- Sits between the two ball bearings of a motor and passes the clamping force of the shaft's end screw from one inner ring to the other.
- Bearings: 6 mm bore, inner rings 8.9 outside, outer rings 9.4 inside. They seat on shoulders 17 apart, held to 0.02.
- Shaft: 5.99, with a 0.3 chamfer on its leading end.
- Housing between the bearings: 13 bore, standing still while this part turns at up to 8,000 rpm.
- Assembly: lower bearing, this part, upper bearing, and the shaft last. By then nobody can reach in to centre it.
- It may go in either way up. 2,000 a year.

The body is a sleeve 17 mm long, matching the shoulders, so that the end screw clamps the inner rings without loading the balls. That holds only while sleeve and shoulders differ by less than the bearings' end play, a few hundredths of a millimetre. The length is therefore held to 0.02 mm, like the shoulders; the usual 0.1 mm either way could load the balls. At 8.5 mm outside it touches the 8.9 mm inner rings and stays clear of the outer ones. The 6.1 mm bore slides over the shaft.

Left loose, such a sleeve could drop sideways and block the shaft. A collar in the middle, 12.5 mm across and 3 mm long, keeps it within 0.25 mm of centre. The 0.3 mm chamfers on shaft and bore then find each other. Once the shaft is in, the collar runs clear of the housing by about 0.2 mm.

It is turned from stainless 303, which cuts freely and needs no coating that would alter its length. Both ends are alike.

The part in CadQuery (millimetres):

```python
"""Bearing spacer. Alike at both ends. Its pilot centres it in the base until the shaft comes, and then runs clear."""

import cadquery as cq

TUBE_TOP = 29
BEARING_W = 5
BEARING_Z = 2
SPACER_D, SPACER_BORE, PILOT_D, PILOT_L = 8.5, 6.1, 12.5, 3
SPACER_L = TUBE_TOP - BEARING_Z - 2 * BEARING_W
LEAD_IN = 0.3


def turned(profile):
    """A solid of revolution about z, from points (radius, z)."""
    return cq.Workplane("XZ").polyline(profile).close().revolve(360, (0, 0, 0), (0, 1, 0))


r, bore, pilot, step = SPACER_D / 2, SPACER_BORE / 2, PILOT_D / 2, (SPACER_L - PILOT_L) / 2
half = [(bore, LEAD_IN), (bore + LEAD_IN, 0), (r, 0), (r, step), (pilot - LEAD_IN, step), (pilot, step + LEAD_IN)]
spacer = turned(half + [(x, SPACER_L - z) for x, z in reversed(half)])

result = spacer
```
